This part lines the metal fingers of a gripper that hands drinks to guests.
- It is bonded to a flat aluminium face, 20 mm wide and 41 mm long, which ends in 2 mm roundings at top and bottom.
- When the gripper is shut, the two metal faces stand 4.4 mm apart, and the two linings must not press on each other.
- Two linings hold 3 kg between them. Each is pressed on with at least 45 N.
- Glass, steel and plastic, often wet on the outside.
- It wears, so it must be cheap to replace. 240 a year for new grippers.

Friction does the work here. Two faces at 45 N must carry 3 x 9.81 = 29 N, so the coefficient has to be at least 29 / 90 = 0.33. Bare aluminium on wet glass can't be trusted with that. Rubber reaches about 0.5 when dry, and wet bottles are to be tested.

With 4.4 mm between the faces, two sheets of 2 mm leave a gap of 0.4 mm. Thinner sheet would give less under an uneven bottle.

The pad is 20 mm wide, like the finger, and 42 mm long, so it reaches half a millimetre over each rounding and no metal edge meets the glass. Its corners have a radius of 2 mm, since a sharp corner is where a bonded pad starts to peel.

It is laser-cut from sheet: no die to pay for, and a worn pad is peeled off and replaced.

CAD program (FreeCAD, mm):

```python
"""Finger pad."""

import FreeCAD as App
import Part
from FreeCAD import Vector

PAD = (20, 42, 2)

pad = Part.makeBox(PAD[0], PAD[1], PAD[2], Vector(-PAD[0] / 2, -PAD[1] / 2, 0))
corners = [e for e in pad.Edges
           if abs(e.BoundBox.ZLength - PAD[2]) < 0.01]
pad = pad.makeFillet(2, corners)

result = pad
Part.show(result)
```
